- Body and bumper of a 109 g indoor toy quadcopter that hits walls on every flight; 100,000 a year. It may weigh 10 g.
- Datum: centre of the disc, z = 0 at the rim's seam, +z to the belly, angles from the nose.
- Four 75 mm propellers, blades between about z = −12 and −6: axes 71.5 mm out at 135° and −45°, 61.5 mm out at 45° and −135°. They need guarding from the side.
- Hard rim arcs, to radius 125 mm, bear at z = 6.8 and z = −0.8. Their 3.2 mm posts pass at radius 113.3 mm, at ±22.9°, ±66.6°, ±111.9° and ±146.5°.
- Tail and nose covers clamp between z = 5.2 and −0.4 round 3.2 mm posts at (−106.3, ±40.2) and (108.2, ±21.3).
- A frame with its underside at z = −2.8 sits in the middle, its long axis at −45°. A 52 × 29.6 mm circuit board lies beneath it.
- A 1 mm nose plate lies flush in the belly on 2.4 mm pegs at (83, −17.3) and (83, 13.1). Under it a 22 × 16 mm camera radio, centred on (83.5, −2), bears at z = 1.8 and is cooled from the back. Two 3 mm infrared emitters sit in the rim at ±83°.

Only a bead foam gives a thick bumper within 10 g: about 286 cm³ of expanded polypropylene at 30 g/l weighs 8.6 g. It is steam moulded, so every recess opens straight to the belly or the back.

The saucer is 240 mm across and 22 mm thick. Its back is conical and rises to z = −0.8 near the rim, which would leave the outer blades bare. A collar round each duct therefore carries the wall on to z = −13, with a lip 5 to 6 mm thick, and at least 3 mm where another recess comes near.

The beads need about 3 mm to fill a wall. With a 1 mm flare at the inlet, the lip of the farthest ducts would be only 2.0 mm beside the arc's post at 146.5°, and 2.6 mm at each end of the board's pocket. The inlets of these two ducts are therefore straight, which gives 3.0 and 3.6 mm. So small a flare adds little thrust, and the flight controller evens out the difference.

On the belly three slivers would stand: 0.8 mm between that post's ear and the duct, above z = 6.8, and 0.65 and 1.9 mm between the corners of the nose plate's seat and the ducts at −45° and 45°, above z = 8. They are cut away down to the seats, as far as the foam is at least 3 mm wide.

The ducts are 80 mm wide at the belly and 79.6 mm at the waist, which leaves at least 2.3 mm round the blades, and the two nearer ones flare by 1 mm at the inlet. Outside the farthest ducts about 8.5 mm of foam remains.

At the covers' outer posts the foam runs up to z = 5.6, so the covers squeeze it by 0.4 mm and cannot rattle. Open grooves in the belly take the wires.

The model, in CadQuery:

```python
"""Foam disc."""

import cadquery as cq
from math import atan2, cos, degrees, hypot, radians, sin

SIDES = (1, -1)
SKIN = 0.8
DRAFT, FINE_DRAFT = 1, 0.6
CUP_D = 4.8
POST_D = 3.2
LONG_ARM, SHORT_ARM = 71.5, 61.5
ROTORS = [(135, LONG_ARM, 174), (45, SHORT_ARM, 48), (-45, LONG_ARM, 42), (-135, SHORT_ARM, 6.5)]
DUCT_R, WAIST_R, WAIST_H, INLET_FLARE, BAY_TURN = 40, 39.8, -9, 1, -45
BELLY, FOAM_R, RIM_SEAT, TONGUE_R = 9, 120, 6.8, 117.8
BACK, BACK_R, BACK_FOOT_R, DUCT_LIP_R, DUCT_FOOT_R, UPPER_SEAT = -13, 36, 110.5, 46, 52, 0.8
LAP, FOAM_SQUEEZE = 5.2, 0.4  # where the lower tail and nose shells bear on the foam's tongues
TONGUE = LAP + FOAM_SQUEEZE
FLAT_R, BAND_R, BAND_H, BAND_STEP, RING_LINE_R, LINE_W, LINE_DEPTH = 98, 110, 8.2, 0.6, 60, 1.4, 0.9
ROUNDEL_Y, ROUNDEL_LINE_R, ROUNDEL_R, ROUNDEL_BOSS_R, ROUNDEL_DEPTH, ROUNDEL_SINK, DOT_D = 82, 14.3, 10.5, 8.7, 1.5, 0.5, 0.8
PANEL, PANEL_H = [(-24, 95), (-32.5, 105.5), (-30, 112), (37, 112), (37, 110), (23.5, 95)], 7.7
RIM_LINE = [(31.5, 104), (38, 112)]
FACETS = [([(-18, 103), (-1.5, 103), (10, 118), (-25, 118)], 3.5), ([(-17, 103), (18, 103), (23.5, 118), (-24, 118)], 6)]  # corners, height at the rim
FACET_TOP, CHEEK_LINE, CHEEK_SINK = PANEL_H - 0.3, [(93.2, 10), (91.6, 20.5), (104, 31)], 0.6
VENTS = [(-20, 86.5), (22, 86.5), (-37, 98), (39, 92), (56, 88), (73, 76), (86, 57.5), (93, 40), (86, 25), (76, 15), (-4, 53), (-2, 36.5), (5.5, 65), (-8, 65), (89, 71), (99.5, 55), (108, 35.5),
         (-22, -87), (21, -87), (-42.5, -92), (37.5, -94.5), (-62, -83.5), (-3.5, -64), (8.5, -65), (-71, -6.5), (-84, -5), (-83, -18), (-88, -34), (-88, -51), (89, -26), (95.5, -41),
         (-30, -109.5), (29, -109.5), (72, -88), (-90, -69)]
FACET_VENTS, DUCT_VENTS, DUCT_VENT_H, VENT_R, PIP_PITCH = [(-9, 110.5), (12.5, 110)], (-100, -60, -20, 20, 60, 100), 2, 1.2, 1.5
POCKET_U, POCKET_V = 28.1, 17.5  # room for the board
TAIL_GROOVE_Y, NOSE_GROOVE_Y, GROOVE_W, GROOVE_FLOOR = 3, -3.5, 3, 4.8
DISC_R = 125
ARC_IN_R = 117
ARC_FROM = 16.5
ARC_TO = 150
ARC_H = RIM_SEAT + SKIN
EARS, EAR_PITCH_R, EAR_R, UPPER_EAR_R, EAR_JOINT = (22.9, 66.6, 111.9, 146.5), 113.3, 4.6, 2.1, 4
UPPER_IN_R = 118
SIDE_EYE_AT = 83
SIDE_EYE_R = 119
SIDE_EYE_H = 1.15
LUG_SEAT, LUG_EYE_D = 0.4, 6.4
HULL_R, HULL_BACK, HULL_CORNER, HULL_FLANK, SHELF_V = 39.3, -21, (35.9, 22.5), (11, 31), 15.4
FLOOR = -2
FLOOR_LOW = FLOOR - SKIN
SPAR_LOW = -7.8
SPAR_BOW = 4.5
ROOT_X = -35.5
TAIL_FRONT = -89.5
TAIL_REAR = -111
TAIL_FLAT = 29
TAIL_EDGE = [(TAIL_FRONT, 10), (-91.8, 29), (-97.5, 48), (-101.1, 54.3), (-106.2, 59.8), (-111.2, 51), (-115.3, 41.7), (-112.1, 35.7), (TAIL_REAR, TAIL_FLAT)]
TAIL_SCREWS = [(x, s * y) for x, y in ((-104.2, 10.7), (-106.3, 40.2)) for s in SIDES]
TANK_R = 7.5
TRAY_H, TANK_HOOD = 2.4, (9.7, 9.7, TAIL_REAR, -94.5)  # upper shells: the tray's height; a hood's radius, crown and ends
NOSE_REAR = 98.3
NOSE_FRONT = 110
CHEEK_Y = 12
NOSE_EDGE = [(NOSE_REAR, CHEEK_Y), (100.4, 21.5), (105.5, 29.7), (110, 32), (115, 33.4), (117.1, 26), (118.6, 18.3), (112.6, 16.4), (NOSE_FRONT, CHEEK_Y - 1)]
NOSE_SCREWS = [(108.2, s * 21.3) for s in SIDES]
PIVOT_Y = 14
PLATE_FROM = 68
PLATE_Y = (-14.3, 10.1)
PLATE_T = 1
TAB_X = 83
TAB_W = 6.4
TAB_L = 6
PEG_D, PEG_L, RADIO_L, RADIO_W, RADIO_AT = 2.4, 3, 22, 16, (83.5, -2, 1.8)
AIR_WAY_FROM = 76.5
AIR_WAY_Y = 6
GRILLE_FROM = 74
GRILLE_Y = 8.5
# Edges beside the ducts that are too thin for the beads to fill, at an arc's ear and at two corners of the nose plate: corners, floor
SLIVERS = [([(-92.4, 66.3), (-86.1, 64.6), (-88.4, 56.5), (-94.6, 58.2)], RIM_SEAT),
           ([(68.4, -9.6), (66.2, -14.7), (71.7, -18.3), (75, -13.2)], BELLY - PLATE_T), ([(68.6, 6.6), (65.3, 11.5), (68.3, 13.8), (72.2, 9.1)], BELLY - PLATE_T)]


def polar(r, angle):
    return r * cos(radians(angle)), r * sin(radians(angle))


def face(wire):
    """The flat face within a wire, its normal up."""
    return cq.Workplane(obj=cq.Solid.extrudeLinear(wire, [], cq.Vector(0, 0, -1))).faces(">Z").val()


def outline(points):
    return cq.Wire.makePolygon([cq.Vector(x, y) for x, y in points], close=True)


def polygon(points):
    return face(outline(points))


def rect(x0, x1, y0, y1, r=0):
    edge = outline([(x0, y0), (x1, y0), (x1, y1), (x0, y1)])
    return face(edge.fillet2D(r, edge.Vertices()) if r else edge)


def discs(d, *centres):
    return cq.Compound.makeCompound([face(cq.Wire.makeCircle(d / 2, cq.Vector(x, y), cq.Vector(0, 0, 1))) for x, y in centres or [(0, 0)]])


def slot(start, end, width):
    """A slot between the centres of its two round ends."""
    (x0, y0), (x1, y1) = start, end
    length, angle = hypot(x1 - x0, y1 - y0), degrees(atan2(y1 - y0, x1 - x0))
    return face(cq.Workplane("XY", origin=((x0 + x1) / 2, (y0 + y1) / 2, 0)).slot2D(length + width, width, angle).val())


def grown(wire, amount, kind="arc"):
    return face(wire.offset2D(amount, kind)[0])


def spun(shape, angle):
    return shape.rotate((0, 0, 0), (0, 0, 1), angle)


def both_sides(solids):
    return [*solids, *[solid.mirror("XZ") for solid in solids]]


def group(solids):
    return cq.Compound.makeCompound(solids)


def drafted(plans, z0, z1, draft=DRAFT):
    """The plans raised from height z0 to z1; they narrow toward z1 by the draft."""
    solids = []
    for plan in plans if isinstance(plans, list) else [plans]:
        for f in plan.Faces():
            solid = cq.Solid.extrudeLinear(f, f.normalAt() * abs(z1 - z0), taper=draft)
            if (solid.Center().z > 0) != (z1 > z0):
                solid = solid.mirror("XY")
            solids.append(solid.moved(cq.Location(cq.Vector(0, 0, z0))))
    return solids


def raised(plans, z0, z1, draft=DRAFT):
    return group(drafted(plans, z0, z1, draft))


def turned(profile):
    """A solid of revolution about z through (radius, height) points."""
    return cq.Workplane("XZ").polyline(profile).close().revolve(360, (0, 0, 0), (0, 1, 0)).val()


def shell_plan(edge, grow):
    """A symmetric outline of four arcs a side."""
    other = [(x, -y) for x, y in edge[::-1]]
    shell = cq.Workplane("XY").moveTo(*edge[0])
    for middle, end in zip(edge[1::2], edge[2::2]):
        shell = shell.threePointArc(middle, end)
    shell = shell.lineTo(*other[0])
    for middle, end in zip(other[1::2], other[2::2]):
        shell = shell.threePointArc(middle, end)
    return grown(shell.close().val(), grow, "intersection")


def hull_plan(grow):
    half = [(-HULL_R, SHELF_V), (HULL_BACK, SHELF_V), (HULL_BACK, HULL_FLANK[1]), HULL_FLANK, HULL_CORNER]
    edge = outline([*[(u, -v) for u, v in half], *half[::-1]])
    edge = edge.fillet2D(3.5, [v for v in edge.Vertices() if v.X > HULL_FLANK[0] + 1])
    return grown(edge, grow, "intersection")


def plate_plan(grow=0):
    plate = rect(PLATE_FROM - grow, NOSE_REAR + 5, PLATE_Y[0] - grow, PLATE_Y[1] + grow, 2)
    tabs = slot((TAB_X, PLATE_Y[0] - TAB_L + TAB_W / 2), (TAB_X, PLATE_Y[1] + TAB_L - TAB_W / 2), TAB_W + 2 * grow)
    return plate.fuse(tabs).cut(rect(NOSE_REAR - 0.1 + 5 * grow, DISC_R, -30, 30)).clean()


PEGS = [(TAB_X, PLATE_Y[0] - TAB_L / 2), (TAB_X, PLATE_Y[1] + TAB_L / 2)]
EAR_PLACES = [polar(EAR_PITCH_R, a) for a in EARS]


def ear_plan(r, inner=ARC_IN_R):
    """The four ears of one arc, blended into its inner edge."""
    blend = 1.5
    x, y = inner - 1.7, r + blend  # centre of a blend
    dx, dy = polar(blend, -45)
    one = face(
        cq.Workplane("XY")
        .moveTo(inner + 1, -y)
        .lineTo(inner + 1, y)
        .lineTo(x + blend, y)
        .threePointArc((x + dx, y + dy), (x, r))
        .lineTo(EAR_PITCH_R, r)
        .threePointArc((EAR_PITCH_R - r, 0), (EAR_PITCH_R, -r))
        .lineTo(x, -r)
        .threePointArc((x + dx, -y - dy), (x + blend, -y))
        .close()
        .val()
    )
    return [spun(one, a) for a in EARS]


ROUNDELS = [(0, s * ROUNDEL_Y) for s in SIDES]
EAR_HOLES = [(x, s * y) for x, y in EAR_PLACES for s in SIDES]
DUCTS = [cq.Location(cq.Vector(*polar(r, a))) for a, r, _ in ROTORS]


def lug_plans(grow=0):
    """The lugs that carry an upper arc on from its end ears, with eyes round the posts of nose and tail."""
    ends = [(EARS[0], ARC_FROM + 1.5, NOSE_SCREWS[0]), (EARS[-1], ARC_TO - 1.5, TAIL_SCREWS[2])]
    corners = [[polar(EAR_PITCH_R, ear), polar(UPPER_IN_R, ear), polar(UPPER_IN_R + 0.2, end), post] for ear, end, post in ends]
    return [grown(outline(lug), UPPER_EAR_R + 0.1 + grow).fuse(discs(LUG_EYE_D + 2 * grow, lug[-1])).clean() for lug in corners]


BELLY_PROFILE = [(0, BELLY), (FLAT_R, BELLY), (BAND_R, BAND_H), (BAND_R, BAND_H - BAND_STEP), (ARC_IN_R - 0.1, ARC_H - 0.3)]


def belly_height(x, y):
    r = hypot(x, y)
    return next(z0 + (z1 - z0) * (r - r0) / (r1 - r0) for (r0, z0), (r1, z1) in zip(BELLY_PROFILE, BELLY_PROFILE[1:]) if r < r1)


def saucer():
    """The belly, the seats of the rim arcs and the conical back."""
    return turned([*BELLY_PROFILE, (ARC_IN_R - 0.1, RIM_SEAT), (FOAM_R + 0.1, RIM_SEAT), (FOAM_R, -UPPER_SEAT), (BACK_FOOT_R, -UPPER_SEAT), (BACK_R, BACK), (0, BACK)])


def duct_collars():
    """They carry the ducts up past the propellers where the back falls away."""
    collar = cq.Workplane(obj=turned([(0, 0), (DUCT_FOOT_R, 0), (DUCT_LIP_R, BACK), (0, BACK)])).edges("<Z").fillet(2).val()
    collars = cq.Workplane(obj=collar.moved(DUCTS[0]))
    for place in DUCTS[1:]:
        collars = collars.union(collar.moved(place))
    return collars.intersect(raised(discs(2 * UPPER_IN_R - 0.6), 0, BACK - 1))


def panel_line(corners):
    first, *others = [slot(start, end, LINE_W) for start, end in zip(corners, corners[1:])]
    return first.fuse(*others).clean() if others else first


def panel_lines():
    """The grooves and shallow panels that are sunk into the belly."""
    def groove(r, top):
        return turned([(r - LINE_W / 2, top + 0.1), (r - 0.15, top - LINE_DEPTH), (r + 0.15, top - LINE_DEPTH), (r + LINE_W / 2, top + 0.1)])

    roundel = groove(ROUNDEL_LINE_R, BELLY).cut(*drafted(rect(-6.5, 6.5, 0, DISC_R), 0, BELLY + 1, 0))
    cheek = polygon([*CHEEK_LINE, (CHEEK_LINE[-1][0], CHEEK_LINE[0][1])])
    side = [roundel.moved(cq.Location(cq.Vector(0, ROUNDEL_Y))), *drafted(panel_line(CHEEK_LINE), BELLY + 0.05, BELLY - 1.4, 20), *drafted(cheek, BELLY + 0.05, BELLY - CHEEK_SINK),
            *drafted(polygon(PANEL).cut(discs(2 * FLAT_R)), BELLY + 0.05, PANEL_H, 30), *drafted(panel_line(RIM_LINE), BAND_H, RIM_SEAT + 0.1, 15)]
    return [*both_sides(side), groove(RING_LINE_R, BELLY), groove(BAND_R + 0.3, BAND_H)]


def facet_height(facet, y):
    corners, floor = facet
    near, far = corners[0][1], corners[-1][1]
    return FACET_TOP + (floor - FACET_TOP) * (y - near) / (far - near)


def facets():
    """Faces that slope from the panels down to the rim."""
    wedges = []
    for corners, floor in FACETS:
        near, far = corners[0][1], corners[-1][1]
        slope = cq.Plane(origin=(0, near, FACET_TOP), xDir=(1, 0, 0), normal=(0, FACET_TOP - floor, far - near))
        upper = cq.Workplane(slope).rect(300, 300).extrude(50).val()
        plan = polygon(corners).intersect(discs(2 * ARC_IN_R + 1))
        wedges += [wedge.intersect(upper) for wedge in drafted(plan, BELLY + 1, floor - 1.5, 5)]
    return both_sides(wedges)


def rebate_plans(grow):
    return [shell_plan(TAIL_EDGE, grow), rect(-130, TAIL_REAR + 2, -46, 46), shell_plan(NOSE_EDGE, grow), rect(NOSE_FRONT - 2, 130, -25, 25)]


def side_eye_plan():
    return spun(rect(SIDE_EYE_R - 1.1, DISC_R, -2.05, 2.05), SIDE_EYE_AT)


def grille_plan(grow=0):
    return rect(GRILLE_FROM - grow, NOSE_REAR + 3, RADIO_AT[1] - GRILLE_Y - grow, RADIO_AT[1] + GRILLE_Y + grow, 2)


def troughs():
    """Plan and floor of the two wire grooves and the radio board's pocket."""
    x, y, floor = RADIO_AT
    return [(rect(TANK_HOOD[3] - 2, -24, TAIL_GROOVE_Y - GROOVE_W / 2, TAIL_GROOVE_Y + GROOVE_W / 2), GROOVE_FLOOR),
            (rect(34, PLATE_FROM + 6, NOSE_GROOVE_Y - GROOVE_W / 2, NOSE_GROOVE_Y + GROOVE_W / 2), GROOVE_FLOOR),
            (rect(x - RADIO_L / 2 - 0.5, NOSE_REAR + 1, y - RADIO_W / 2 - 0.5, y + RADIO_W / 2 + 0.5, 1), floor)]


def back_hollows():
    """All that is let into the foam from its back: the board's pocket, the radio's air way, the seats of the upper shells, ears and lugs, and the outline of the tongues."""
    below, y = BACK - 1, RADIO_AT[1]
    symmetric = lambda half: polygon([*half, *[(x, -y) for x, y in half[::-1]]])
    wire_gaps = [polygon([(-90, 46), (-140, 46), polar(160, ARC_TO - 3), polar(90, ARC_TO - 3)]), polygon([(90, 0), (160, 0), polar(160, ARC_FROM + 0.5), polar(90, ARC_FROM + 0.5)])]
    tank_room = symmetric([(-130, 44), (-114, 42), (-111.2, 36.5), (TAIL_REAR + 1, 29), (TAIL_REAR + 1, 13.5), (-101, 13.5), (-101, TANK_R + 1), (TANK_HOOD[3] - 0.5, TANK_R + 1)])
    camera_room = symmetric([(NOSE_REAR - 0.4, PIVOT_Y + 0.7), (109, PIVOT_Y + 0.7), (111.5, 18), (117, 20), (130, 20)])
    return [*drafted(spun(rect(-POCKET_U, POCKET_U, -POCKET_V, POCKET_V, 3), BAY_TURN), below, FLOOR_LOW, FINE_DRAFT),
            *drafted(rect(AIR_WAY_FROM, NOSE_REAR + 2, y - AIR_WAY_Y, y + AIR_WAY_Y, 1), below, RADIO_AT[2], FINE_DRAFT), *drafted(grille_plan(0.5), below, -TRAY_H),
            *drafted(rebate_plans(0.6), below, -UPPER_SEAT), *both_sides(drafted(ear_plan(UPPER_EAR_R + 0.6, UPPER_IN_R), below, -UPPER_SEAT)),
            *both_sides(drafted(lug_plans(0.5), below, -LUG_SEAT)),
            *drafted([tank_room, camera_room], -TRAY_H - 2, TONGUE + 0.1),
            *both_sides(drafted([gap.cut(discs(2 * TONGUE_R)) for gap in wire_gaps], -UPPER_SEAT - 0.1, BELLY, 0))]


def belly_hollows():
    """All that is let deep into the foam from the belly: ducts, the hull's seat with notches for its spars, troughs, facets, and the rebates of tail and nose."""
    above = BELLY + 1
    duct = turned([(0, WAIST_H), (WAIST_R, WAIST_H), (DUCT_R, BELLY), (DUCT_R, above), (0, above)])
    notches = [spun(rect(r - HULL_R - 5.5, r + ROOT_X, -SPAR_BOW - 1, SPAR_BOW + 1), a) for a, r, _ in ROTORS]
    return [*[duct.moved(place) for place in DUCTS], *drafted(spun(hull_plan(0.4), BAY_TURN), above, FLOOR_LOW), *drafted(notches, FLOOR, SPAR_LOW - 0.3),
            *[solid for plan, floor in troughs() for solid in drafted(plan, above, floor)], *facets(), *drafted(rebate_plans(0.4), above, TONGUE)]


def pip(place):
    return cq.Solid.makeCone(DOT_D / 2 + 0.1, DOT_D / 2 - 0.06, 0.6, cq.Vector(0, 0, -0.4), cq.Vector(0, 0, 1)).moved(place)


def vent_marks():
    """The pips that the mould's steam vents leave: rosettes of five, and a grid of twelve in each roundel."""
    rosette = [polar(VENT_R, 72 * k) for k in range(5)]
    grid = [(i * PIP_PITCH, j * PIP_PITCH) for i in (-1.5, -0.5, 0.5, 1.5) for j in (-1.5, -0.5, 0.5, 1.5) if abs(i) + abs(j) < 3]
    points = [(x + dx, y + dy, BELLY - ROUNDEL_SINK) for x, y in ROUNDELS for dx, dy in grid]
    points += [(x + dx, y + dy, belly_height(x + dx, y + dy)) for x, y in VENTS for dx, dy in rosette]
    points += [(x + dx, s * (y + dy), facet_height(facet, y + dy)) for facet, (x, y) in zip(FACETS, FACET_VENTS) for s in SIDES for dx, dy in rosette]
    places = [cq.Location(cq.Vector(*point)) for point in points]
    for duct, (a, _, _) in zip(DUCTS, ROTORS):
        for turn in DUCT_VENTS:
            spoke = duct * cq.Location(cq.Vector(0, 0, 0), cq.Vector(0, 0, 1), a + turn)
            places += [spoke * cq.Location(cq.Vector(DUCT_R - 0.05, dy, DUCT_VENT_H + dx), cq.Vector(0, 1, 0), -90) for dx, dy in rosette]
    return [pip(place) for place in places]


def make_foam_disc():
    above = BELLY + 1
    foam = cq.Workplane(obj=saucer()).union(duct_collars())
    # Panel lines, the two roundels and the deep hollows
    for hollow in panel_lines() + belly_hollows() + back_hollows():
        foam = foam.cut(hollow)
    foam = foam.cut(raised(discs(2 * ROUNDEL_R, *ROUNDELS), BELLY, BELLY - ROUNDEL_DEPTH, 15))
    foam = foam.union(raised(discs(2 * ROUNDEL_BOSS_R, *ROUNDELS), BELLY - ROUNDEL_DEPTH, BELLY - ROUNDEL_SINK, 15))
    # Inlets, flared on the nearer ducts only: on the farthest a flare would leave the lip too thin for the beads
    mouths = [WAIST_R + (INLET_FLARE if r == SHORT_ARM else 0) for _, r, _ in ROTORS]
    foam = foam.cut(group([turned([(0, BACK), (mouth, BACK), (WAIST_R, WAIST_H), (0, WAIST_H)]).moved(place) for mouth, place in zip(mouths, DUCTS)]))
    # Nose plate and its pegs
    foam = foam.cut(raised(plate_plan(0.2), above, BELLY - PLATE_T, 0))
    foam = foam.cut(raised(discs(PEG_D, *PEGS), BELLY, BELLY - PLATE_T - PEG_L - 0.5, FINE_DRAFT))
    # Ears of the rim arcs, posts of arcs, tail and nose, seats of the side emitters
    foam = foam.cut(group(both_sides(drafted(ear_plan(EAR_R + 0.15), above, RIM_SEAT, 0))))
    foam = foam.cut(raised(discs(CUP_D + 0.3, *EAR_HOLES), EAR_JOINT - 0.5, RIM_SEAT))
    foam = foam.cut(raised(discs(POST_D + 0.4, *EAR_HOLES), -UPPER_SEAT, EAR_JOINT))
    foam = foam.cut(raised(discs(POST_D + 0.2, *TAIL_SCREWS[2:], *NOSE_SCREWS), -UPPER_SEAT, TONGUE))
    foam = foam.cut(group(both_sides(drafted(side_eye_plan(), -UPPER_SEAT - 0.1, SIDE_EYE_H + 1.9))))
    for corners, floor in SLIVERS:
        foam = foam.cut(raised(polygon(corners), above, floor, 0))
    return foam.union(group(vent_marks()))


result = make_foam_disc()
```
